- Keeps falling wire offcuts off the screw and rails of a linear slide. The carriage moves beneath it.
- Heights count from the slide's underside, widths from its centreline, lengths from the inner face of the drive-end piece; all in mm.
- Fits between two end pieces whose faces are 805 apart.
- Rests on supports at both ends: flat at height 77 out to ±29, then sloping to 72.5 at ±40. M4 threads lie at ±24, at 7 and 793 along.
- The rails reach out to ±42.5.
- The carriage below rises to 69 within ±33 and slopes to 59 at ±42. It runs level from there to upright arms whose inner faces are at ±52.
- A tray passes above at height 85.
- A hand may lean on the middle with 100 N without stopping the carriage.
- 500 a year, indoors.

A long roof with one section throughout suits a 6063-T6 extrusion, milled to length, drilled and slotted. It is 98 mm wide, so it overhangs the rails by 6.5 mm a side and leaves 3 mm to the carriage's arms.

The hand load sets the section. The top is 3 mm thick, and skirts 5 mm thick reach down to height 62, 3 mm above the carriage. They put metal far from the neutral axis and give about 10,000 mm⁴. Over the 786 mm between screws, 48EI/L³ is about 69 N/mm, so some 200 N closes the gap.

The length of 804 mm leaves 0.5 mm at each end. The screw holes at the far end are slots 6.5 mm long, which take up errors of length. The sloped shoulders follow the end supports and pass clear of the carriage.

CAD program (FreeCAD, mm):

```python
"""Cover."""

import math
import FreeCAD as App
import Part
from FreeCAD import Vector

PX = Vector(1, 0, 0)
PZ = Vector(0, 0, 1)
SIDES = (-1, 1)
CLEAR = {3: 3.4, 4: 4.5, 5: 5.5, 6: 6.6}
BODY_L = 825
BODY_H = 80
PLATE_T = 10
BASE_L = BODY_L - 2 * PLATE_T
COVER_Y, COVER_EDGE_Z, COVER_KNEE_Z, COVER_FLAT_Y, COVER_R = 49, 62, 73, 31, 4
COVER_T, SKIRT_T = 3, 5
COVER_GAP, COVER_SLOT_L = 0.5, 6.5  # room at each end, and slots under the idle end's screws
COVER_SCREW_X, COVER_SCREW_Y = (17, 803), 24
SADDLE_Z = BODY_H - COVER_T


def pair(x, y, z):
    return [Vector(x, side * y, z) for side in SIDES]


def mirrored(half):
    """The other half of an outline; a corner is (u, v, radius)."""
    return [(-u, v, r) for u, v, r in reversed(half)]


def whole(half):
    return half + mirrored(half)


def cover_outline():
    slope = math.atan2(BODY_H - COVER_KNEE_Z, COVER_Y - COVER_FLAT_Y)
    flat_y, skirt_y = COVER_FLAT_Y - COVER_T * math.tan(slope / 2), COVER_Y - SKIRT_T
    return whole([(flat_y, SADDLE_Z, COVER_R - COVER_T), (skirt_y, SADDLE_Z - (skirt_y - flat_y) * math.tan(slope), 2),
                  (skirt_y, COVER_EDGE_Z, 0.6), (COVER_Y, COVER_EDGE_Z, 0.6), (COVER_Y, COVER_KNEE_Z, COVER_R), (COVER_FLAT_Y, BODY_H, COVER_R)])


BASE_X = PLATE_T
COVER_HOLES = pair(COVER_SCREW_X[0] - BASE_X, COVER_SCREW_Y, SADDLE_Z)
COVER_SLOTS = pair(COVER_SCREW_X[1] - BASE_X, COVER_SCREW_Y, SADDLE_Z)


def outline_face(corners, x):
    """A face across X, with every corner of the outline rounded."""
    points = [Vector(x, u, v) for u, v, r in corners]
    arcs = []
    for i, (u, v, r) in enumerate(corners):
        point = points[i]
        back = (points[i - 1] - point).normalize()
        ahead = (points[(i + 1) % len(points)] - point).normalize()
        half_angle = back.getAngle(ahead) / 2
        setback = r / math.tan(half_angle)
        middle = (back + ahead).normalize() * (r / math.sin(half_angle) - r)
        arcs.append((point + back * setback, point + middle, point + ahead * setback))
    edges = []
    for i, (start, middle, end) in enumerate(arcs):
        edges.append(Part.Arc(start, middle, end).toShape())
        edges.append(Part.LineSegment(end, arcs[(i + 1) % len(arcs)][0]).toShape())
    return Part.Face(Part.Wire(edges))


def slot(point, length, d, depth):
    """A slot along X with round ends, going up from point."""
    r, h = d / 2, (length - d) / 2
    a, b = point + Vector(-h, -r, 0), point + Vector(h, -r, 0)
    c, e = point + Vector(h, r, 0), point + Vector(-h, r, 0)
    wire = Part.Wire([
        Part.LineSegment(a, b).toShape(),
        Part.Arc(b, point + Vector(length / 2, 0, 0), c).toShape(),
        Part.LineSegment(c, e).toShape(),
        Part.Arc(e, point + Vector(-length / 2, 0, 0), a).toShape(),
    ])
    return Part.Face(wire).extrude(PZ * depth)


cover = outline_face(cover_outline(), COVER_GAP).extrude(PX * (BASE_L - 2 * COVER_GAP))
for point in COVER_HOLES:
    cover = cover.cut(Part.makeCylinder(CLEAR[4] / 2, COVER_T, point, PZ))
for point in COVER_SLOTS:
    cover = cover.cut(slot(point, COVER_SLOT_L, CLEAR[4], COVER_T))

result = cover
Part.show(result)
```
